The hand controls of a lifting arm pivot on a bracket at the front of a valve block, 40 mm wide and 140 mm high. Measure forward from the block's face and up from its bottom edge. A 16 mm wide lever pivots 25 mm forward, 51 mm up; a 20 mm wide thumb rocker 22.5 mm forward, 116 mm up; both on 6 mm pins, 40 mm long. Three 8 mm valve spools pass through at 36, 66 and 98 mm. Their front seals lie in recesses in the block's face, 10.65 mm across and 2 mm deep, and the bracket's back must hold them in. The spool at 98 mm switches the suction; it carries a 20 mm bobbin, which moves between 14 and 31 mm forward and is worked by the thumb rocker. A locking unit with an M10 x 1 stud enters from one side, 20.9 mm forward and 98 mm up, and an M6 ball plunger from the other, 7 mm forward at that height. M4 threads in the block lie 13 mm either side of centre, at 11 and 129 mm. Allow 150 N on the lever, 123 mm from its pivot; it stops against the bracket 23 mm from the pivot. We need 120 a year.

Both pivots, the lock and the plunger act on spools in one valve block, so their positions must agree. One aluminium block, milled, holds them all; separate brackets would add their errors.

A 12 mm plate, 40 x 132 mm, lies on the valve block. It is thick enough for the M6 plunger to enter from its edge, and its front stops the lever. The spools pass through 8.3 mm holes, with 0.15 mm all round. But the 4.5 mm holes for the M4 screws let the plate shift 0.25 mm, so with the screws alone it could rub on the spools and make them stick. It is therefore fitted before the spools, and two stepped pins, a sliding fit in the block's 8 mm bores and the plate's 8.3 mm holes at 36 and 98 mm, hold it in line while the screws are tightened. The pins have tapered noses, which spare the front seals, and are then drawn out. Tightened to 2 N m, the four screws clamp the plate with about 10 kN, and friction holds it against some 1500 N, ten times the force on the lever.

Two pairs of ears stand 22 mm out. The gaps are 16.4 and 20.4 mm, which gives each lever 0.2 mm a side. The lower ears are 11.8 mm thick. With 150 N on the lever the pin takes about 800 N, or 6 MPa on the holes. The upper ears are 9.8 mm thick, and one of them carries the M10 x 1 thread.

Each pivot hole is reamed to 5.97 mm through both ears at once, so the pins press in and stand in line.

CAD program (CadQuery, mm):

```python
"""Lever fork. Forward is -x and up is z: the valve block's front face lies at x = -36, its bottom edge at z = 292 and its middle at y = 0."""

import cadquery as cq

M6 = (6, 1)
M10F = (10, 1)
CLEAR = {3: 3.4, 4: 4.5, 5: 5.5, 6: 6.6, 8: 9, 10: 10.5, 12: 13.5, 16: 17.5}
DOWEL_D = 4
BLOCK_L, BLOCK_W, BLOCK_LOW, BLOCK_HIGH = 72, 40, 292, 432
PIVOT_X, PIVOT_Z, PIVOT_D, SPOOL_OFFSET, SUCTION_Z = -61, 343, 6, 15, 390
DETENT_X = -43
SPOOL_D = 8
SPOOL_STROKE = 4
FORK_T, FORK_MARGIN, EAR_H, EAR_L, ROCKER_W, ROCKER_PLAY = 12, 4, 24, 22, 16, 0.2
BOBBIN_AT = -18
BOBBIN_FLANGE = 4
BOBBIN_GROOVE = 5
THUMB_W = 20
THUMB_EARS, THUMB_Z = (378, 415), SUCTION_Z + 18
LOCK_PLAY = 0.9
BLOCK_SCREW_Y = 13
BLOCK_SCREW_Z = (303, 421)
SIDES = (1, -1)

BLOCK_FRONT, BLOCK_SIDE = -BLOCK_L / 2, BLOCK_W / 2
UP_Z, DOWN_Z = PIVOT_Z + SPOOL_OFFSET, PIVOT_Z - SPOOL_OFFSET
VALVE_HEIGHTS = (UP_Z, DOWN_Z, SUCTION_Z)
BLOCK_SCREWS = [(s * BLOCK_SCREW_Y, z) for z in BLOCK_SCREW_Z for s in SIDES]
BOBBIN_L = 2 * BOBBIN_FLANGE + BOBBIN_GROOVE
GROOVE_X = BLOCK_FRONT + SPOOL_STROKE + BOBBIN_AT - BOBBIN_L / 2  # the middle of the bobbin's groove while the suction is on
THUMB_X, LOCK_X = GROOVE_X - SPOOL_STROKE / 2, GROOVE_X + (BOBBIN_GROOVE - DOWEL_D) / 2 - LOCK_PLAY
FORK_FACE = BLOCK_FRONT - FORK_T
FORK_EARS = [(PIVOT_Z - EAR_H / 2, PIVOT_Z + EAR_H / 2, ROCKER_W + 2 * ROCKER_PLAY), (*THUMB_EARS, THUMB_W + 2 * ROCKER_PLAY)]  # low, high and the gap between

fork = (
    cq.Workplane("YZ", origin=(FORK_FACE, 0, (BLOCK_LOW + BLOCK_HIGH) / 2))
    .rect(BLOCK_W, BLOCK_HIGH - BLOCK_LOW - 2 * FORK_MARGIN)
    .extrude(FORK_T)
    .edges("|X")
    .fillet(3)
)

for low, top, gap in FORK_EARS:
    ears = (
        cq.Workplane("YZ", origin=(FORK_FACE, 0, (low + top) / 2))
        .pushPoints([(s * (BLOCK_W + gap) / 4, 0) for s in SIDES])
        .rect((BLOCK_W - gap) / 2, top - low)
        .extrude(-EAR_L)
    )
    fork = fork.union(ears)

front = cq.Workplane("YZ", origin=(BLOCK_FRONT, 0, 0))
screw_holes = front.pushPoints(BLOCK_SCREWS).circle(CLEAR[4] / 2).extrude(-FORK_T)
# stepped pins in the lowest and highest line the fork up while it is screwed on
valve_holes = front.pushPoints([(0, z) for z in VALVE_HEIGHTS]).circle((SPOOL_D + 0.3) / 2).extrude(-FORK_T)

side = cq.Workplane("XZ", origin=(0, BLOCK_SIDE, 0))
pivot_holes = (
    side.pushPoints([(PIVOT_X, PIVOT_Z), (THUMB_X, THUMB_Z)])
    .circle((PIVOT_D - 0.03) / 2)
    .extrude(BLOCK_W)
)
lock_hole = side.center(LOCK_X, SUCTION_Z).circle(M10F[0] / 2).extrude(BLOCK_SIDE - THUMB_W / 2)
detent_hole = (
    cq.Workplane("XZ", origin=(DETENT_X, -BLOCK_SIDE, SUCTION_Z))
    .circle(M6[0] / 2)
    .extrude(-(BLOCK_SIDE - 1.5))
)

result = (
    fork.cut(screw_holes)
    .cut(valve_holes)
    .cut(pivot_holes)
    .cut(detent_hole)
    .cut(lock_hole)
)
```
